A drone's front half-wing turns on this sleeve, and its leads pass through. One design serves left and right. Datum: the inner bearing's inboard face; mm outboard.

- Bearings, 25 bore and 7 wide, at 0 and 45.5, held endways by the sleeve.
- A gear hub, 25.04 bore, at 10 to 27. A radial M4 screw at 15 fixes it and needs a thread.
- The wing tube, 18 outside, comes in from outboard to 20. An M4 x 6 screw at 38.5 holds it; its tip must stay 5 from the axis, clear of the leads.
- Seen along the axis, that screw lies 50 degrees from the gear's screw, clockwise on one side of the aircraft and anticlockwise on the other.
- Leads turn in from the aircraft's middle, at -22; leave 15 free there and a bore of 17.
- From 56 outboard the room is 26.4 across, and ends at 59.5.
- Loads: 10.4 N m of torque; 26 N of thrust at 206; 45 N of lift at 370.
- 24 a year.

Lift puts 45 N x 0.321 m = 14.4 N m over the outer bearing, which is only about 13 MPa in the sleeve. Torque through a thin wall matters more, and I turn the sleeve from 7075.

One 25.01 mm journal carries both bearings and the gear. A 28 mm flange stops the outer bearing from outboard. A 1.3 mm groove takes a 1.2 mm circlip inboard of the inner bearing, with 0.1 mm of play.

The tube slides 38.5 mm into an 18.1 mm bore, up to a shoulder. Inboard of that the bore is 17 mm, which leaves 4 mm of wall for the gear screw's thread. The inner mouth widens to 21.5 mm, where the leads turn.

Two holes for the tube's screw, 50 degrees to each side of the gear's screw, make one part serve both sides. Their flats lie 11 mm from the axis, so a 6 mm screw ends at 5 mm. At 10.4 N m the screw presses on the wall with 1,040 N, about 130 MPa.

The model, in OpenSCAD:

```openscad
/*
Canard sleeve.

z = 0 is its inboard end, at -3.5 from the brief's datum, and z points outboard; the gear's screw lies toward +y.
SLEEVE_X and the other places along the axis count from the aircraft's middle, at -22 from that datum.
*/

$fn = 96;
EPS = 0.01;

TUBE_D = 18;
FERRULE_BORE = 10;
LEAD_IN = 0.5;
TUBE_START = 42;
ROOT_SCREW_X = 60.5;
ROOT_SCREW_L = 6;
ROOT_FLAT_W = 8;
TILT_RANGE = [-5, 105];
BEARING_BORE = 25;
JOURNAL_D = BEARING_BORE + 0.01;
BOSS_H = 8.5;
// flat faces of the two plates that hold the bearings, which look at each other
INNER_X = 30.5;
OUTER_X = 66;
SLEEVE_X = 18.5;
SLEEVE_END = 80.5;
SLEEVE_BORE = 17;
SLEEVE_GAP = 0.1;
FLANGE_D = 28;
FLANGE_T = 2;
END_PLAY = 0.1;
SLEEVE_RELIEF = [21.5, 15];  // a wide mouth, in which the leads turn
// DIN 471, 25 x 1.2
CIRCLIP_D = 23.9;
CIRCLIP_T = 1.2;
CIRCLIP_SLOT = 1.3;
LUG_X = 37;
LUG_HOLE = 4.1;
CHAMFER = 0.5;

TILT_MID = (TILT_RANGE[0] + TILT_RANGE[1]) / 2;
SLEEVE_L = SLEEVE_END - SLEEVE_X;
FLANGE_Z = OUTER_X + BOSS_H - SLEEVE_X;
GROOVE_Z = INNER_X - BOSS_H - END_PLAY - CIRCLIP_T - SLEEVE_X;

// From the tilt axis to the root screw's head.
ROOT_SEAT = FERRULE_BORE / 2 + ROOT_SCREW_L;

// A place whose z axis points along +y.
module aftward(y, z) {
    translate([0, y, z]) rotate([-90, 0, 0]) children();
}

module sleeve() {
    journal_r = JOURNAL_D / 2;
    tube_r = (TUBE_D + SLEEVE_GAP) / 2;

    rotate_extrude() polygon([
        // outside, from the inboard end
        [journal_r - CHAMFER, 0],
        [journal_r, CHAMFER],
        [journal_r, GROOVE_Z],
        [CIRCLIP_D / 2, GROOVE_Z],
        [CIRCLIP_D / 2, GROOVE_Z + CIRCLIP_SLOT],
        [journal_r, GROOVE_Z + CIRCLIP_SLOT],
        [journal_r, FLANGE_Z],
        [FLANGE_D / 2, FLANGE_Z],
        [FLANGE_D / 2, FLANGE_Z + FLANGE_T],
        [journal_r, FLANGE_Z + FLANGE_T],
        [journal_r, SLEEVE_L - CHAMFER],
        [journal_r - CHAMFER, SLEEVE_L],
        // bore, from the outboard end
        [tube_r + LEAD_IN, SLEEVE_L],
        [tube_r, SLEEVE_L - LEAD_IN],
        [tube_r, TUBE_START - SLEEVE_X],
        [SLEEVE_BORE / 2, TUBE_START - SLEEVE_X],
        [SLEEVE_BORE / 2, SLEEVE_RELIEF[1]],
        [SLEEVE_RELIEF[0] / 2, SLEEVE_RELIEF[1]],
        [SLEEVE_RELIEF[0] / 2, 0],
    ]);
}

// The flat under the root screw's head, and the screw's hole.
module root_screw() {
    translate([-BEARING_BORE / 2, -ROOT_FLAT_W / 2, 0])
        cube([BEARING_BORE, ROOT_FLAT_W, 3]);
    translate([0, 0, -ROOT_SCREW_L])
        cylinder(d = LUG_HOLE, h = ROOT_SCREW_L + EPS);
}

difference() {
    sleeve();

    // From the gear's screw to the tube's root screw, which points straight down at cruise; one for each side.
    for (side = [1, -1])
        rotate([0, 0, side * TILT_MID])
            aftward(ROOT_SEAT, ROOT_SCREW_X - SLEEVE_X) root_screw();

    aftward(0, LUG_X - SLEEVE_X)
        cylinder(d = 4, h = BEARING_BORE);  // M4
}
```
